Two fixed uprights guide the moving mast of a pallet stacker; 600 are made a year. Each stands on a foot plate, the datum for heights, and may reach 1,800 mm. Guide rollers 71.5 mm in diameter and 27 mm wide run inside it, two on each side and 375 mm apart, the upper one rising to 1,745 mm. Each presses with up to 12 kN, forward or back, while bronze pads beside them bear sideways. A cross member is welded to the front, its top at 1,421 mm. At 1,740 mm two M10 screws, 40 mm apart, hold a brace from outside, and at 1,389 mm an M8 screw closes a greasing point for the pads' track.

Rollers that push both ways need two facing tracks, and the pads a third between them: a channel gives all three. I take S355 channel of 100 x 45 mm, 14 mm thick, and saw it to 1,785 mm.

Between the flanges there are 72 mm, which leaves a 71.5 mm roller 0.5 mm of play. The roller pair bends the whole rail: 12,000 N x 375 mm / 55,700 mm³ = 81 MPa, less than a quarter of the yield strength. The worst bending is at the flange's root. A roller presses midway on the flange's free 31 mm, 15.5 mm from the web, and its load spreads over about 31 mm of the rail's length: 12,000 N x 15.5 mm / (31 mm x (14 mm)² / 6) = 184 MPa, about half the yield strength, so the flange holds too.

The holes are drilled in the web, near the middle of the section, where bending stress is low. The 14 mm web is thick enough to thread for M10 and M8, so no nuts stand in the rollers' way. The grease hole opens straight on the pads' track.

CAD program (CadQuery, mm):

```python
"""Outer rail."""

import cadquery as cq

SIDES = (-1, 1)
FOOT_T = 25
LEG_TOP = 70
MAST_Y = 400
MAST_TOP = 1880
RAIL_D = 100
RAIL_W = 45
RAIL_T = 14
GREASE_Z = 1484
STAY_Z = MAST_TOP - 45
STAY_PAD_HOLES = [(s * 20, 0) for s in SIDES]
STAY_BOLTS = [(MAST_Y + y, STAY_Z) for y, _ in STAY_PAD_HOLES]


def channel(length):
    """Mast section: the back of its web on x = 0, open toward -x."""
    outer = RAIL_D / 2
    inner = outer - RAIL_T
    return (
        cq.Workplane("XY")
        .polyline(
            [
                (0, -outer),
                (0, outer),
                (-RAIL_W, outer),
                (-RAIL_W, inner),
                (-RAIL_T, inner),
                (-RAIL_T, -inner),
                (-RAIL_W, -inner),
                (-RAIL_W, -outer),
            ]
        )
        .close()
        .extrude(length)
    )


result = (
    channel(MAST_TOP - LEG_TOP - FOOT_T)
    .copyWorkplane(cq.Workplane("YZ"))
    .pushPoints([(y - MAST_Y, z - LEG_TOP - FOOT_T) for y, z in STAY_BOLTS])
    .hole(10, RAIL_T)
    .pushPoints([(0, GREASE_Z - LEG_TOP - FOOT_T)])
    .hole(8, RAIL_T)  # the pads' track is greased through it
)
```
